Under each hip of an exoskeleton, a lid closes the housing of the upright rotation drive and also forms the lower pivot of that axis. Datum: the axis, at the housing's underside. The housing has a Ø106 bore, with 5 mm kept free of cables above the underside, and a cable way 20 mm wide that runs out to 88 mm from the axis. Five M3 threads lie on radius 56.5, at 25°, 110°, 180°, 250° and 335° from the cable way. Below, a fixed plain bush of 30 mm bore, lined with PTFE, spans 8 to 16 mm from the underside. The joint swings through 34°, and in one-leg stance the bush may press sideways with up to 5.3 kN. Indoor use; 60 a year, for left and right hips alike.

Cover and pivot are one piece, so that the journal is located straight from the housing's bore. It is milled from 7075-T6 plate; the lobe over the cable way keeps it from being a plain turned part.

A 2 mm flange carries the screws, and a 3 mm spigot centres the lid. The spigot is 105.97 mm in a 106 mm bore. With the bore to H7 and the spigot to g6 after anodising, the play is 0.012 to 0.069 mm, so any lid fits any housing.

The journal is 29.95 mm in diameter and 14 mm long, and ends level with the bush. About 7 mm of it bears, so 5.3 kN presses with 25 MPa. Bending at its root is about 20 MPa; the 5 mm disc that carries it sees more, by estimate about 150 MPa, which is to be tested. That stress peaks at the journal's root, where by handbook factors a sharp corner would more than double it at every step. So the root has a 3 mm radius, which adds only about a tenth; the 6 mm below the flange leave room for it. Hard anodising makes the running face for the PTFE lining.

Between flange and bush 6 mm stay free, enough for the screw heads to swing past. The screw pattern is symmetrical about the cable way, so one lid fits both hips.

The part in CadQuery (millimetres):

```python
"""Carrier lid. The origin is on the axis, 75 above the housing's underside; z points up and x along the cable way."""

import math
import cadquery as cq

ROTATION_Z = 31
DRUM = 120
FIT = 0.03  # comes off the shaft of a pilot or a bonded seat
NOSE = 1  # rounds the ends of spigot and journal, as a lead-in
ROOT = 3  # radius at the journal's root, where the disc's stress peaks
LINK_HALF = 52
STAY_T = 8
STAY_BUSH = (30, 34)
ARM_BOTTOM = -44
CARRIER_SLOT = 78
BOARD = 104
CLEARANCE = {3: 3.4}


def polar(r, degrees):
    return r * math.cos(math.radians(degrees)), r * math.sin(math.radians(degrees))


low = ARM_BOTTOM - ROTATION_Z
journal_end = -LINK_HALF - STAY_T - ROTATION_Z

cable_way = (
    cq.Workplane("XY", origin=(CARRIER_SLOT / 2, 0, low - 2))
    .slot2D(CARRIER_SLOT + 25, 25)
    .extrude(2)
)
plate = (
    cq.Workplane("XY", origin=(0, 0, low - 2))
    .circle(DRUM / 2)
    .extrude(2)
    .union(cable_way)
    .edges("|Z")
    .edges("<X")  # inside corners, rounded for the cutter
    .fillet(6)
)

spigot = (
    cq.Workplane("XY", origin=(0, 0, low))
    .circle((BOARD + 2 - FIT) / 2)
    .extrude(3)
    .faces(">Z")
    .edges()
    .fillet(NOSE)
)

# journal in the plain bush
journal = (
    cq.Workplane("XY", origin=(0, 0, journal_end))
    .circle((STAY_BUSH[0] - 0.05) / 2)
    .extrude(low - 2 - journal_end)
    .faces("<Z")
    .edges()
    .fillet(NOSE)
)

screw_holes = (
    cq.Workplane("XY", origin=(0, 0, low - 2))
    .pushPoints([polar(56.5, a) for a in (25, 110, 180, 250, 335)])
    .circle(CLEARANCE[3] / 2)
    .extrude(2.5)
)

result = (
    plate.union(spigot)
    .union(journal)
    .edges(cq.selectors.NearestToPointSelector((0, 0, low - 2)))
    .fillet(ROOT)
    .cut(screw_holes)
)
```
